The lid of a wafer reactor closes on this flange. Heights are from its underside, which sits on a chamber wall 630 mm inside and 654 outside.

- Lid: two O-rings seal on a sunk land, 630 to 668 across and 29 up. Eight guide pins need holes 15 wide and 16 deep on a 694 circle, at ±26.5, ±67.5, ±112.5 and ±157.5°. Two M5 threads, 10 deep from the top, go on the same circle at 37° and 147.5°. Vacuum pulls the lid down with 31 kN.
- Purge: a strip on the bore, centred at 0°, has five 3 mm jets, 15 up and out to ±17.5°. They need hydrogen evenly from a 6.35 tube at 4°, 15 up.
- Water: 12 l/min at 3 bar through 12.7 tubes at 90° and 270°, to keep the O-rings cool. No joint may part it from the vacuum.

Each water tube stands 41 out, and everything has to pass a 950 opening. Ammonia is present inside. Yearly need: 60.

Lid seal, guide pins, water and purge gas all have to share one ring. I turn it from 316L, which welds and bears ammonia, and mill the rest.

The thickness adds up from the pins. Their holes go 16 down from the top, the water channel with its cover takes 9 from below, and 5 stays between them: 30 in all. The channel opens to the air side, so no weld parts water from vacuum. It is 14 × 6 and the flow splits both ways: 0.2 l/s over 168 mm² is 1.2 m/s. The water ports lie 10 up, which keeps the seat of each 12.7 tube 3.6 clear of the underside.

The purge groove in the bore is 7 high and 14 deep. Its section of about 94 mm² is large against the five jets' 35, so they should draw alike.

The wall stands right under the seal land, so the lid's 31 kN hardly bends the flange. At 748 across it measures 830 over the tubes.

The part in OpenSCAD (millimetres):

```openscad
// Chamber flange.

$fn = 48;
RING_FN = 180;  // for the large radii
eps = 0.01;

EDGE = 0.5;
BORE_R = 315;
LAND_R = 334;
FLANGE_R = 374;
FLANGE_T = 30;
LAND_H = 1;
LID_R = 347;
LID_HOLE = 15;
LID_HOLE_H = 16;
LID_ANGLES = [26.5, 67.5, 112.5, 157.5];
SMALL_TAP = 5;
SMALL_TAP_H = 10;
SMALL_ANGLES = [37, 147.5];
JET_Z = 15;
PURGE_W = 7;
PURGE_H = 14;
PURGE_BLEND = 3;
PURGE_END_D = 30;
PURGE_ANGLE = 34;
PURGE_FEED_AT = 4;
FLANGE_WATER_R = 344;
FLANGE_PORTS = [270, 90];
FLANGE_PORT_Z = 10;
FLANGE_PORT_D = 8;
FLANGE_PORT_L = 33;
CHANNEL_W = 14;
CHANNEL_H = 6;
COVER_W = 20;
COVER_T = 3;
WATER_D = 12.7;
GAS_D = 6.35;
STUB_SUNK = 4;
GAS_HOLE = 4.5;
WELD_PLAY = 0.15;

module polar(r, angle, z) {
    rotate([0, 0, angle]) translate([r, 0, z]) children();
}

// A place whose z axis points away from the flange's axis.
module radial(r, angle, z) {
    polar(r, angle, z) rotate([0, 90, 0]) children();
}

module lid_hole() {
    rotate_extrude()
        polygon([
            [0, -LID_HOLE_H],
            [LID_HOLE / 2, -LID_HOLE_H],
            [LID_HOLE / 2, -EDGE],
            [LID_HOLE / 2 + EDGE + eps, eps],
            [0, eps]
        ]);
}

// A hole with a seat for a stub; tip is the height of the drill point.
module stub_hole(d, depth, stub_d, tip = 0) {
    seat_r = (stub_d + WELD_PLAY) / 2;
    rotate_extrude()
        polygon([
            [0, -depth - tip],
            [d / 2, -depth],
            [d / 2, -STUB_SUNK],
            [seat_r, -STUB_SUNK],
            [seat_r, eps],
            [0, eps]
        ]);
}

// A disc with rounded edges, as wide as the groove's ends.
module purge_end() {
    r = PURGE_END_D / 2 - PURGE_BLEND;
    h = PURGE_W / 2 - PURGE_BLEND;
    rotate_extrude()
        polygon(concat(
            [[0, -PURGE_W / 2]],
            [for (t = [-90:15:0]) [r + PURGE_BLEND * cos(t), -h + PURGE_BLEND * sin(t)]],
            [for (t = [0:15:90]) [r + PURGE_BLEND * cos(t), h + PURGE_BLEND * sin(t)]],
            [[0, PURGE_W / 2]]
        ));
}

module purge_groove() {  // wide enough to feed all jets alike
    hull()
        for (a = [-PURGE_ANGLE / 2 : 1 : PURGE_ANGLE / 2])
            polar(BORE_R + PURGE_H - PURGE_END_D / 2, a, JET_Z) purge_end();
}

module body() {
    land_z = FLANGE_T - LAND_H;  // the lid's two O-rings seal on this sunk land
    channel_z = COVER_T + CHANNEL_H;
    rotate_extrude($fn = RING_FN)
        polygon([
            [BORE_R, 0],
            // water for the seal land
            [FLANGE_WATER_R - COVER_W / 2, 0],
            [FLANGE_WATER_R - COVER_W / 2, COVER_T],
            [FLANGE_WATER_R - CHANNEL_W / 2, COVER_T],
            [FLANGE_WATER_R - CHANNEL_W / 2, channel_z],
            [FLANGE_WATER_R + CHANNEL_W / 2, channel_z],
            [FLANGE_WATER_R + CHANNEL_W / 2, COVER_T],
            [FLANGE_WATER_R + COVER_W / 2, COVER_T],
            [FLANGE_WATER_R + COVER_W / 2, 0],
            [FLANGE_R, 0],
            [FLANGE_R, FLANGE_T - EDGE],
            [FLANGE_R - EDGE, FLANGE_T],
            [LAND_R, FLANGE_T],
            [LAND_R, land_z],
            [BORE_R + EDGE, land_z],
            [BORE_R, land_z - EDGE]
        ]);
}

difference() {
    body();

    union() {
        // take the lid's guide pins; their flat floors stay 5 above the water
        for (a = LID_ANGLES, side = [1, -1])
            polar(LID_R, side * a, FLANGE_T) lid_hole();

        for (a = SMALL_ANGLES)
            polar(LID_R, a, FLANGE_T - SMALL_TAP_H)
                cylinder(d = SMALL_TAP, h = SMALL_TAP_H + eps);

        purge_groove();
        radial(FLANGE_R, PURGE_FEED_AT, JET_Z)
            stub_hole(GAS_HOLE, FLANGE_R - BORE_R, GAS_D);

        for (a = FLANGE_PORTS)
            radial(FLANGE_R, a, FLANGE_PORT_Z)
                stub_hole(FLANGE_PORT_D, FLANGE_PORT_L, WATER_D, 0.3 * FLANGE_PORT_D);
    }
}
```
